This shaft carries the rotor and propeller of a drone motor that turns anticlockwise, seen from above. We need 1,000 a year. Heights in mm from the motor's mounting face:

- 1.1 to 1.4: a retaining washer, held by an M2 × 4 screw into the shaft's lower end
- 1.4 to 2.2: an O-ring, 3 × 1, squeezed
- 2.2 to 5.2 and 10 to 13: ball bearings with 3 bores; their inner rings are 4.4 across. The shaft must slide out of them for service.
- up to 13: the fixed tube round the bearings
- 14.2 to 18: the rotor cap, bore 5.5, which must never slip or sink
- 18 to 25: the propeller, bore 5.05
- 25 to 32: an M5 lock nut; its top 2 mm is the locking ring

Thrust is 10 N upward, at up to 34,000 rpm. Propellers strike the ground often, and the nut mustn't loosen.

Ground strikes bend a shaft at its thinnest length, here the 3 mm bearing journal, so I use 42CrMo4, turned, hardened and ground. A strike bends the shaft most at the corner between the journal and the step above it. If that corner were sharp, a crack would start there, and a grinding wheel couldn't cut it. So it has a 0.1 mm radius, which clears the inner ring's 0.15 mm edge.

The journal is 2.995 mm, which slides in the bearings. A 4.2 mm step rests on the upper inner ring and stays inside its 4.4 mm edge. Above it a collar, 7 mm across and 0.8 mm thick, starts 0.4 mm over the fixed tube and stops the cap from sinking. The cap's seat is 5.53 mm, a press of 0.03 mm.

The stud is 5 mm. If it ended at 31.7 mm, 0.3 mm short of the nut's top, its 0.6 mm chamfer would leave full thread in only 1.1 mm of the 2 mm locking ring. That can't be trusted to lock the nut. So the stud ends at 33.4 mm, and one full 0.8 mm turn of thread stands out of the nut. Its M5 thread is right-handed: drag on an anticlockwise propeller then tightens the nut.

The lower end has an M2 thread 4.2 mm deep. That leaves a wall of 0.5 mm, and 10 N over its 3.9 mm² is under 3 MPa.

CAD program (CadQuery, mm):

```python
"""Shaft RH. Clockwise motors take it with a left-hand M5 thread, the others with a right-hand one."""

import cadquery as cq

MOTOR_H = 33.4  # one full turn of thread stands out of the nut
BELL_TOP = 18
TUBE_TOP = 13
BEARING_ID = 3
LOW_BEARING_Z = 2.2
CAP_HUB_Z = 14.2
SEAT_D, PRESS, COLLAR_D, COLLAR_H, SHOULDER_D = 5.5, 0.03, 7, 0.8, 4.2
PROP_SHAFT_D = 5
END_THREAD = 4.2
END_DRILL = 5.4
LEAD_IN = 0.3
CORNER_R = 0.1  # between journal and step; clears the inner ring's 0.15 mm edge
JOURNAL_D = BEARING_ID - 0.005  # g5: the bell slides out
CORD_D, CORD_SQUEEZE = 1, 0.2  # an O-ring under the lower bearing takes up the end play and preloads both bearings
SHAFT_END = LOW_BEARING_Z - CORD_D + CORD_SQUEEZE


def turned(*points):
    """A round piece from its half section (radius, height)."""
    return cq.Workplane("XZ").polyline(points).close().revolve(360, (0, 0, 0), (0, 1, 0))


journal, seat, stud, collar = JOURNAL_D / 2, (SEAT_D + PRESS) / 2, PROP_SHAFT_D / 2, CAP_HUB_Z - COLLAR_H
shaft = turned((0, SHAFT_END), (journal - LEAD_IN / 2, SHAFT_END), (journal, SHAFT_END + LEAD_IN), (journal, TUBE_TOP), (SHOULDER_D / 2, TUBE_TOP),
               (SHOULDER_D / 2, collar), (COLLAR_D / 2, collar), (COLLAR_D / 2, CAP_HUB_Z), (seat, CAP_HUB_Z), (seat, BELL_TOP - 2 * LEAD_IN), (stud, BELL_TOP - LEAD_IN / 3),
               (stud, MOTOR_H - 2 * LEAD_IN), (stud - 2 * LEAD_IN, MOTOR_H), (0, MOTOR_H))
shaft = (
    shaft.edges("%CIRCLE")
    .filter(lambda e: abs(e.radius() - journal) < 0.01 and abs(e.Center().z - TUBE_TOP) < 0.01)
    .fillet(CORNER_R)
)

end = cq.Workplane("XY", origin=(0, 0, SHAFT_END))
shaft = shaft.cut(end.circle(1).extrude(END_THREAD))  # M2
shaft = shaft.cut(end.circle(0.8).extrude(END_DRILL))

result = shaft
```
